Three 7 mm cables climb from a cable guard round the riser of a fire monitor to the terminal box above. They need a rigid, closed way up, which also has to turn the guard with the box.

Heights are from the riser's foot. The lower gland's mouth is at 170 mm and faces up; the upper one's is at 575 mm, straight above, and faces down. Both have M25 × 1.5 sockets, 14 mm deep. The guard hangs on the lower gland, which is 30 mm high. It can be pushed 4 mm sideways before it touches the riser.

The cables are pulled through by hand and must not chafe. The place is damp and hosed down. One per monitor, 200 a year.

The sockets settle the outside at 25 mm and the length at 405 + 2 × 14 = 433 mm. That leaves wall and material to choose.

Three 7 mm cables lying together fill a circle of 15.1 mm. With a 2.5 mm wall the bore is 20 mm, so they pull through easily. Under an M25 × 1.5 thread the wall still measures 1.6 mm.

The worst load is a knock that pushes the guard its full 4 mm, 435 mm below the upper mouth. The tube resists with about 114 N, which bends its thread root with 50 N m, or 92 MPa. 6061-T6 yields near 276 MPa, so plain drawn aluminium tube is enough, and it is lighter than steel and does not rust. It is sawn to length, with no bends and no side holes.

Sawn square, both ends of the bore would cut into the cables as they are pulled over them, so their edges are rounded to a radius of 1 mm. The outside edges get the same radius: it reaches just below the thread, which is 0.9 mm deep, and so leads it into the socket. Between the two, 0.5 mm of the 2.5 mm wall stays flat.

The part in CadQuery (millimetres):

```python
"""Conduit, drawn upright from its own lower end, which sits 156 mm above the riser's foot."""

import cadquery as cq

JOINT_Z = 420  # flange joint above the foot of the standpipe stub
CONDUIT_D, CONDUIT_WALL, CONDUIT_THREAD = 25, 2.5, 14  # it runs plumb down from the box
CONDUIT_ROUND = 1  # radius of the edges at both ends: inside for the cables pulled over them, outside to lead the thread in
SKIRT_DOME = 140
GLANDS = {16: (19, 24, 7), 20: (25, 27, 12), 32: (36, 30, 24)}  # thread x 1.5: spanner size, height, cable
MOUNT_X = -50
BRACKET_T = 8
BOX_AT = (MOUNT_X - BRACKET_T, -118, JOINT_Z + 275)
FEED_SEAT = 90

CONDUIT_FOOT = SKIRT_DOME + GLANDS[32][1] - CONDUIT_THREAD
CONDUIT_L = BOX_AT[2] - FEED_SEAT - GLANDS[32][1] + CONDUIT_THREAD - CONDUIT_FOOT

conduit = (
    cq.Workplane("XY")
    .circle(CONDUIT_D / 2)
    .circle(CONDUIT_D / 2 - CONDUIT_WALL)
    .extrude(CONDUIT_L)
    .faces("<Z or >Z")
    .edges()
    .fillet(CONDUIT_ROUND)
)

result = conduit
```
